Dust must be kept out of a fan-cooled instrument by something the user can change from outside.
- Datum: the fan's centre on the flat rear panel. The fan opening is 57 mm across; two upright webs of the panel, 2 mm wide and 19 mm apart, cross it and keep the piece out of the fan
- Four round spacers, 4.2 mm in diameter, stand on 67.5 × 47 mm around it
- A slotted grille of 81 × 61 mm with chamfered corners closes the space, 2.5 mm off the panel
- About 10 m³/h of room air at 5 to 40 °C is drawn inwards
- No air may slip past the edge, and the piece must not sag when the grille is off
- 400 a year, plus spares

Air passes between the webs to the fan at 10 / 3600 / 0.00234 m² = 1.2 m/s, so an open felt suits the job. It is cut flat by laser and needs no tool.

The mat is 3 mm thick in a 2.5 mm space. The grille squeezes it by 0.5 mm, which seals it against the panel around the opening.

At 77 × 60 mm it stays hidden behind the grille and overlaps the fan opening by 10 mm at the sides. Above and below, the overlap is only 1.5 mm, because the grille is just 61 mm high; the squeeze matters most there.

Four 4.2 mm holes fit over the spacers, so the mat hangs by itself while the grille is off. At least 2.6 mm of felt remains outside each hole. Corners are rounded to 2 mm.

The part in build123d (millimetres):

```python
"""Filter mat."""

from build123d import *

CLINCH_HOLE = {3: 4.2, 4: 5.4, 6: 8.7}


def grid(dx, dy, at=(0, 0)):
    return [(at[0] + i * dx / 2, at[1] + j * dy / 2) for i in (-1, 1) for j in (-1, 1)]


GRILLE_PITCH = (67.5, 47)
MAT, MAT_T = (77, 60), 3  # hangs on the standoffs, squeezed by the grille
CUT = Mode.SUBTRACT


def holes(points, d):
    """Round holes in the open sketch."""
    with Locations(*points):
        Circle(d / 2, mode=CUT)


with BuildPart() as p:
    with BuildSketch():
        RectangleRounded(*MAT, 2)
        holes(grid(*GRILLE_PITCH), CLINCH_HOLE[3])
    extrude(amount=MAT_T)

result = p.part
```
